- Service cover for the mains control box on the side of a water bath: it closes the box's outer side and its bottom.
- Datum: the bath's side wall at the box's mid-width, level with the box's underside; x outward, z up.
- The box is 300 mm wide. Its side flanges face outward at x 103.2 and reach 14 mm in from each end; its bottom tabs face down at z 0.
- Pilot holes for 3.5 mm tapping screws: y ±142, z 22 and 174 in the flanges; x 22, y ±133 in the tabs.
- The box's top has its underside at z 209.2. It ends in a lip that hangs to z 198, with its inner face at x 105.
- The bench is 19 mm below z 0.
- Spilled water runs off the lip. No live part may be reached without a tool.
- Quantity: 3,000 a year.

Two open sides that meet at an edge suit a single folded sheet. I use 0.8 mm steel DC01, laser cut, folded and powder coated. It is 297.4 mm wide, just inside the box's ends.

The upright side goes up behind the hanging lip to z 208.7, so the lip overlaps it by nearly 11 mm and its top edge stays dry. To fit it, the cover is held 12 mm low, pushed in under the lip and raised. The bench leaves room for that.

The upper screws are about 35 mm below the top edge, so a 10 mm flange along that edge keeps it straight. The flange is 268 mm long, because it has to pass between the box's side flanges, which are 272 mm apart.

Six 4.5 mm holes clear the screws.

The powder coat keeps the screws from earthing the cover reliably, so without an earth lead a loose live wire could make it live to the touch. An M4x10 weld stud on the inner face of the bottom at x 60, y 60, masked from the powder, takes a lead to the box's protective earth. The stud is a bought part, so the model leaves it out.

The model, in CadQuery:

```python
"""Cover."""

import cadquery as cq

T, BEND_R = 0.8, 1
KNEE = T + BEND_R
CLEAR = 4.5
BOX_L, BOX_W, BOX_H = 104, 300, 210
BOX_FLANGE = 14
BOX_SCREWS = [(j * (BOX_W / 2 - 8), z) for j in (-1, 1) for z in (22, BOX_H - 36)]
TAB_SCREWS = [(22, j * (BOX_W / 2 - 17)) for j in (-1, 1)]

top = BOX_H - T - 0.5

skin = (
    cq.Workplane("XZ")
    .moveTo(BOX_L, top - KNEE)
    .lineTo(BOX_L, BEND_R)
    .tangentArcPoint((BOX_L - KNEE, -T), relative=False)
    .lineTo(1, -T)
    .lineTo(1, 0)
    .lineTo(BOX_L - KNEE, 0)
    .tangentArcPoint((BOX_L - T, BEND_R), relative=False)
    .lineTo(BOX_L - T, top - KNEE)
    .close()
    .extrude(BOX_W / 2 - T - 0.5, both=True)
)

# A square flange at the wall's upper edge
flange = (
    cq.Workplane("XZ")
    .moveTo(BOX_L - 10, top - T)
    .lineTo(BOX_L - KNEE, top - T)
    .tangentArcPoint((BOX_L - T, top - KNEE), relative=False)
    .lineTo(BOX_L, top - KNEE)
    .radiusArc((BOX_L - KNEE, top), -KNEE)
    .lineTo(BOX_L - 10, top)
    .close()
    .extrude((BOX_W - 2 * BOX_FLANGE - 4) / 2, both=True)
)

box_holes = (
    cq.Workplane("YZ", origin=(BOX_L, 0, 0))
    .pushPoints(BOX_SCREWS)
    .circle(CLEAR / 2)
    .extrude(-T)
)
tab_holes = cq.Workplane("XY").pushPoints(TAB_SCREWS).circle(CLEAR / 2).extrude(-T)

result = skin.union(flange).cut(box_holes).cut(tab_holes)
```
